- Passes a finger's push from the outside of a robot's back to four switches on a circuit board. One is the stop key, which gets hit in a hurry.
- Datum: the board's outer face and the middle of the row.
- Switches: at 13 and 39 mm to each side, their tops 1.9 above the board.
- Back shell: its outer surface lies about 10 to 12 mm above the board and slopes. Over each switch it has a window of 15.7 x 6.7 with 2.3 mm corners, which widens outward.
- Shell bosses: at 26 and 54 to each side. Their 4.8 mm tips stand on the board, and a shoulder 2 mm above it can press on whatever lies between.
- Board: 120 x 20.
- Sweat, dust, indoor use.
- 1,000 a year.

Four loose caps would each need a guide and a spring. One silicone mat with four keys is both, and it covers the switches against dust. It doesn't seal the windows: it lies 5 mm or more behind the shell there, so what comes in round a key can run off the mat's edge into the robot. It is pressed in a shut mould.

The mat is 118 x 16 and 2 mm thick, as much as the bosses' shoulders leave, and has 5 mm holes for their tips. So the shell holds it down without extra parts.

Round each key the mat thins to a 0.5 mm skin, about 2 mm wide, which bends as the key goes in. The hollow under the key ends 2.3 above the board, 0.4 over its switch, so a resting key never presses it.

The board would shut each hollow, and the trapped air would resist a quick push and slow the key's return. So each hollow has an air channel in the mat's underside, 2 mm wide and 0.3 deep, that runs 3 mm to the mat's upper edge. At the lower edge, a returning key would suck in the sweat that runs down the mat.

The keys rise to 12.5 mm and stand slightly proud of the sloping shell. They taper from 15.2 x 6.2 to 14.8 x 5.8, which frees them from the mould and leaves about 0.35 mm all round where the window is narrowest.

The stop key is of red silicone, and the rest of the mat is black. All four keys have one shape and size, so on an all-black mat the wrong one would get hit in a hurry. To a finger that feels for it, the stop key is still like the others. It is pressed first, in a small mould of its own, and the black mat is then pressed onto it, so that they cure into one piece.

The stop key is the end one on the robot's left, at x = 39 in the model. The board's designer is asked to put the stop switch there.

The mat also fits upside down, which would put the red key over the switch at the other end and the air channels at the lower edge. So it is laid in with the red key on the robot's left, and on every robot the red key is pressed to see that it stops the robot before it is delivered.

The model, in CadQuery:

```python
"""Keypad, in the robot's coordinates: the board's outer face is y = 58, the middle of the row is x = 0, z = 754, and +y points out of the back."""

import cadquery as cq

BUTTON_X, BUTTON_Z, BUTTON_W, BUTTON_H, BUTTON_BOARD_Y = (-39, -13, 13, 39), 754, 15, 6, 58  # the key at x = 39 is the stop key, of red silicone
BUTTON_SCREWS = [(0, x) for x in (26, -26, 54, -54)]
KEYPAD_T, KEYPAD_SKIN, KEY_BOSS_D = 2, 0.5, 4.8  # the mat, the skin that carries each key, and the bosses that pass it


def board(x=0, above=0):
    """The workplane on the board's outer face: its coordinates are z, x from the middle of the row, and it faces +y."""
    return cq.Workplane("ZX", origin=(x, BUTTON_BOARD_Y + above, BUTTON_Z))


def button_shape(more):
    return cq.Sketch().rect(BUTTON_H + 2 * more, BUTTON_W + 2 * more).vertices().fillet(2 + more).reset()


def make_keypad():
    keys = [(0, x) for x in BUTTON_X]
    part = board().rect(16, 118).extrude(KEYPAD_T).edges("|Y").fillet(3)
    for x in BUTTON_X:
        key = (
            board(x, KEYPAD_T)
            .placeSketch(button_shape(0.1), button_shape(-0.1).moved(cq.Location(cq.Vector(0, 0, 12.5 - KEYPAD_T))))
            .loft(ruled=True)
        )
        part = part.union(key)
    part = part.cut(board().pushPoints(keys).placeSketch(button_shape(2)).extrude(KEYPAD_T - KEYPAD_SKIN))
    part = part.cut(board().pushPoints(keys).placeSketch(button_shape(-0.8)).extrude(2.3))  # 0.4 over its switch
    part = part.cut(board().pushPoints([(6.5, x) for x in BUTTON_X]).rect(5, 2).extrude(0.3))  # the hollow's air channel, out through the mat's upper edge
    return part.cut(board().pushPoints(BUTTON_SCREWS).circle((KEY_BOSS_D + 0.2) / 2).extrude(KEYPAD_T))


result = make_keypad()
```
